The platform under a studio camera is held at one side only, and must not let the picture lean. With the pan axis as origin, x toward the holding plate and y toward the operator, that plate's edge lies below from x 97 to 115.7, with M8 threads at x 106, y ±40 and ±56, and 4 mm pins at y ±26. Two bars hang below at x ±45, with M8 threads at y −30 and 150, and must slide by 30 mm for balance. The camera's base stands on top and takes M6 screws from below at (±22, −15) and (±22, 25). Handle clamps, 46 × 50 mm, hang below at (±93, 140) on M6 screws at (±77, 124) and (±77, 156). Three cables to the lens rise past the side away from the holding plate, at about x −88 to −99 and y −20 to 30. The load is 500 N over the origin. 40 a year.

Stiffness decides here, not strength. Taking only the 132 mm that the holding plate spans, 500 N at 97 mm from its edge tips an 18 mm thick platform by 500 × 97²/(2 × 70,000 × 64,150) = 0.0005 rad, or 0.03°. A 12 mm plate would lean 3.4 times as far, 0.1°. The stress stays near 7 MPa.

It is milled from 6061-T6 plate, 230 × 270 mm over all. Wings on both sides reach the handle clamps, and the side away from the holding plate is cut back to x −68 ahead of them, to let the lens cables pass.

Four slots of 39 × 9 mm let the bars slide by 30 mm under their M8 screws. A 13 mm screw head finds only 2 mm of metal at either side of its slot, about 26 mm² in all: a fully tightened M8, at 16 kN, would press there with some 600 MPa, and 6061-T6 yields at about 275. So each of these four heads gets a 16 mm steel washer, which rests on 65 mm² and brings that down to 250 MPa. It clears the camera's base, 72 mm wide, by 1 mm. The holding plate gets 9 mm holes, and 4 mm holes for its pins, which fix the position. The clamps' screws come from below, so their M6 threads are in the platform; the camera base's screws pass through 6.6 mm holes.

The part in CadQuery (millimetres):

```python
"""Cradle platform: x and y from the pan axis, z from the floor."""

import cadquery as cq

CLEARANCE = {3: 3.4, 4: 4.5, 5: 5.5, 6: 6.6, 8: 9}
SMALL_DOWEL = 4
TILT_SEAT = 136
WAVE_FACE = 21
CHEEK_DOWEL_Y = (-26, 26)
CHEEK_T = 18
CHEEK_SCREW_Y = (-56, -40, 40, 56)
PLATFORM_LOW, PLATFORM_TOP, PLATFORM_HALF, PLATFORM_Y = 1290, 1308, 115, (-70, 200)
RAIL_X = 45
RAIL_SCREW_Y = (-30, 150)
RAIL_TRAVEL = 30
SLIDE_X = 22
SLIDE_Y = (-15, 25)
SLIDE_SCREWS = [(x, y) for x in (-SLIDE_X, SLIDE_X) for y in SLIDE_Y]
BAR_X = 93
BAR_CLAMP_Y = 140
PINCH_X = 16
BAR_CLAMP_SCREWS = [(-PINCH_X, -16), (-PINCH_X, 16)]

CHEEK_SCREWS = [(TILT_SEAT - WAVE_FACE - CHEEK_T / 2, y) for y in CHEEK_SCREW_Y]
CHEEK_PINS = [(CHEEK_SCREWS[0][0], y) for y in CHEEK_DOWEL_Y]
RAIL_SCREWS = [(x, y) for x in (-RAIL_X, RAIL_X) for y in RAIL_SCREW_Y]
BAR_SCREWS = [(side * (BAR_X + x), BAR_CLAMP_Y + y) for side in (-1, 1) for x, y in BAR_CLAMP_SCREWS]

(front, rear), half = PLATFORM_Y, PLATFORM_HALF

# corners (x, y, radius)
corners = [
    (-68, front, 8),
    (half, front, 4),
    (half, 168, 6),
    (68, 168, 12),
    (68, rear, 8),
    (-68, rear, 8),
    (-68, 168, 12),
    (-half, 168, 6),
    (-half, 100, 6),
    (-68, 100, 12),
]

platform = (
    cq.Workplane("XY", origin=(0, 0, PLATFORM_LOW))
    .polyline([(x, y) for x, y, _ in corners])
    .close()
    .extrude(PLATFORM_TOP - PLATFORM_LOW)
)
for x, y, radius in corners:
    corner = cq.selectors.NearestToPointSelector((x, y, (PLATFORM_LOW + PLATFORM_TOP) / 2))
    platform = platform.edges("|Z").edges(corner).fillet(radius)

platform = (
    platform.faces(">Z")
    .workplane(origin=(0, 0, PLATFORM_TOP))
    .pushPoints(CHEEK_SCREWS)
    .hole(CLEARANCE[8])
    # the rails slide to balance the load; their screws get 16 mm washers
    .pushPoints(RAIL_SCREWS)
    .slot2D(RAIL_TRAVEL + CLEARANCE[8], CLEARANCE[8], 90)
    .cutThruAll()
    .pushPoints(BAR_SCREWS)
    .hole(6)
    .pushPoints(CHEEK_PINS)
    .hole(SMALL_DOWEL)
    .pushPoints(SLIDE_SCREWS)
    .hole(CLEARANCE[6])
)

result = platform
```
